This part hangs a flat heater on a level 35 mm rail with 1 mm lips and is held by one M4 screw in the heater's 22 mm thick edge, between two ribs 40.6 mm apart; the screw's centre is y = 0, up is positive, and below y = −11 a fan frame stands 0.5 mm proud of that edge. The edge falls away by 1° above and below y = 0, where a seam 0.4 mm wide stands 0.2 mm high. It must hook over the rail's upper lip and house a sprung catch for the lower one, with a shank 16 x 1.5 mm, a head 24 mm wide, 2.3 mm of travel and a spring 4.5 mm across and 17 mm long. A hand may push down with 100 N on the heater's far edge, 119 mm from this part's seat; nothing may reach lower than y = −55, and 20,000 are needed a year.

Hooks, a tunnel and a spring bed in one stiff piece suit die casting in aluminium A380, with slides for the undercuts.

The plate is 40.3 mm wide, so the ribs stop it turning. Its underside is relieved by 0.6 mm to clear the fan.

Two hooks stand 21 mm apart, which leaves the screw open to the driver. Their slots narrow to 0.95 mm, so a 1 mm lip wedges tight. Shoulders 35.5 mm below the hooks' roots keep the heater square.

The rail's floor lies 5.8 mm off the heater, which leaves a bar 2.15 mm thick over the catch's shank.

The hand makes 100 × 125 = 12,500 Nmm at the rail, or 357 N at the rail's lower edge. Beside the catch's bed, 27.8 mm away, 23.5 x 5.2 mm of metal remains and sees about 94 MPa against a yield of 160. The slots' inner corners have a radius of only 0.15 mm and may yield locally, so this load must be tested.

The model, in build123d:

```python
"""Rail clip."""

from math import radians, tan
from build123d import *

DEPTH = 22
OUTER_DRAFT = 1
EDGE_FALL = round(DEPTH / 2 * tan(radians(OUTER_DRAFT)), 2)
SEAM_W, SEAM_H = 0.4, 0.2  # trimmed parting line
RIB_PITCH = 42
RIB_W = 1.4
DRAFT = 0.5
PLAY = 0.2
HOOK_Y, RAIL_RECESS, CATCH_RECESS = -4.5, 35.5, 34.9  # from the hooks' root to the shoulders, and to the catch at rest
SHOULDER_Y, CATCH_Y = HOOK_Y - RAIL_RECESS, HOOK_Y - CATCH_RECESS
CLIP_W, CLIP_FRONT, CLIP_END, CLIP_T, CLIP_R, CLIP_DRAFT = RIB_PITCH - RIB_W - 0.3, 8, -46, 5.8, 1, 1.5
CLIP_HOLE, CLIP_BORE, CLIP_GRIP = 4.5, 8.6, 2.5
FRONT_T, FRONT_SLOPE, FAN_RELIEF, SHOULDER_H = 1.5, 33, 0.6, 2.6
HOOK_GAP, HOOK_H, HOOK_REACH = 21, 10.3, 2.4
HOOK_SLOT = 0.95
HOOK_WEDGE = 15
CATCH_W = 24
CATCH_T = 1.5
CATCH_L = CATCH_Y - CLIP_END
SHANK_W = 16
SHANK_L = 27.4
WAY_Z, WAY_H, BAR_L = 1.95, CATCH_T + PLAY, 7.4  # the shank's way, and the bar across it
PULL_W = 7
SPRING_L = 17
SPRING_Y = CATCH_Y + BAR_L
ABOVE = (Align.CENTER, Align.MIN)


def hook_slots():
    """The wedge-shaped room for the rail's upper lip under each hook."""
    mouth = HOOK_REACH + 2
    with BuildPart(mode=Mode.PRIVATE) as slot:
        with BuildSketch(Plane.YZ.offset(HOOK_GAP / 2)) as section:
            with Locations((HOOK_Y, CLIP_T)):
                Polygon((0, 0), (0, HOOK_SLOT), (-mouth, HOOK_SLOT + mouth * tan(radians(HOOK_WEDGE))), (-mouth, 0), align=None)
            fillet(section.vertices().group_by(Axis.X)[-1], 0.15)
        extrude(amount=(CLIP_W - HOOK_GAP) / 2 + 2, taper=-DRAFT)
        mirror(about=Plane.YZ)
    return slot.solids().sort_by(Axis.X)


def catch_way():
    """The tunnel for the catch's shank, under the bar."""
    with BuildPart(mode=Mode.PRIVATE) as way:
        with Locations((0, SPRING_Y, WAY_Z)):
            Box(SHANK_W + 2 * PLAY, SPRING_Y - CLIP_END + 2, WAY_H, align=(Align.CENTER, Align.MAX, Align.MIN))
        # Its roof, on which the wedged catch bears, has no draft
        draft(way.faces().filter_by(Axis.Y, reverse=True).sort_by(Axis.Z)[:-1], Plane.XZ.offset(-SPRING_Y), -DRAFT)
    return way.part


def clip_hollows():
    """Under the clip: room for the body's drafted edge, its seam and the fan, and openings for spring and screwdriver."""
    with BuildPart(mode=Mode.PRIVATE) as hollows:
        with BuildSketch(Plane.YZ):
            Polygon((DEPTH / 2, -1), (DEPTH / 2, -EDGE_FALL), (0, 0), (-DEPTH / 2, -EDGE_FALL), (-DEPTH / 2 - 0.1, FAN_RELIEF),
                    (CLIP_END - 2, FAN_RELIEF), (CLIP_END - 3, -1), align=None)
            Circle(SEAM_W + SEAM_H)
        extrude(amount=CLIP_W / 2 + 1, both=True)
        with BuildSketch():
            with Locations((0, SPRING_Y)):
                Trapezoid(SHANK_W, SPRING_L + 0.5, 74, align=ABOVE)
            with Locations((0, CLIP_END)):
                RectangleRounded(PULL_W + 2, 2 * (CATCH_L - 1), CLIP_R)
        extrude(amount=WAY_Z, taper=CLIP_DRAFT)
    return hollows.part


slots, way, hollows = hook_slots(), catch_way(), clip_hollows()
lean, tip = tan(radians(2 * CLIP_DRAFT)), HOOK_Y - HOOK_REACH
with BuildPart() as clip:
    # A plate between the body's ribs: hooks with a sloping back, the rail's floor, and shoulders that keep it square
    with BuildSketch(Pos(0, CLIP_END, -EDGE_FALL)):
        RectangleRounded(CLIP_W, CLIP_FRONT - CLIP_END, CLIP_R, align=ABOVE)
    extrude(amount=EDGE_FALL + HOOK_H, taper=CLIP_DRAFT)
    split(bisect_by=Plane(Location((0, CLIP_FRONT, FRONT_T), (-FRONT_SLOPE, 0, 0))), keep=Keep.BOTTOM)
    with BuildSketch(Plane.YZ):
        with Locations((0, CLIP_T)):
            Polygon((tip, 0), (tip + HOOK_H * lean, HOOK_H), (CLIP_END, HOOK_H), (CLIP_END, SHOULDER_H), (SHOULDER_Y - 0.8, SHOULDER_H),
                    (SHOULDER_Y - SHOULDER_H / 2 * lean, SHOULDER_H / 2), (SHOULDER_Y, 0), align=None)
    extrude(amount=CLIP_W, both=True, mode=Mode.SUBTRACT)
    # The gap between the hooks, and beds for the catch's shank and head
    for width, low, high, z in ((HOOK_GAP, tip - 1, CLIP_FRONT, CLIP_T), (SHANK_W + 2 * PLAY, SPRING_Y, CATCH_Y + SHANK_L + 0.3, WAY_Z),
                                (CATCH_W + 4 * PLAY, CLIP_END - 1, CATCH_Y, WAY_Z)):
        with BuildSketch(Pos(0, low, z)):
            Rectangle(width, high - low, align=ABOVE)
        extrude(amount=HOOK_H - z, taper=-CLIP_DRAFT, mode=Mode.SUBTRACT)
    add([*slots, way, hollows], mode=Mode.SUBTRACT)
    # Sunk seat and hole for the screw
    with BuildSketch(Plane.XY.offset(CLIP_GRIP)):
        Circle(CLIP_BORE / 2)
    extrude(amount=CLIP_T, taper=-2 * CLIP_DRAFT, mode=Mode.SUBTRACT)
    Hole(CLIP_HOLE / 2)

result = clip.part
```
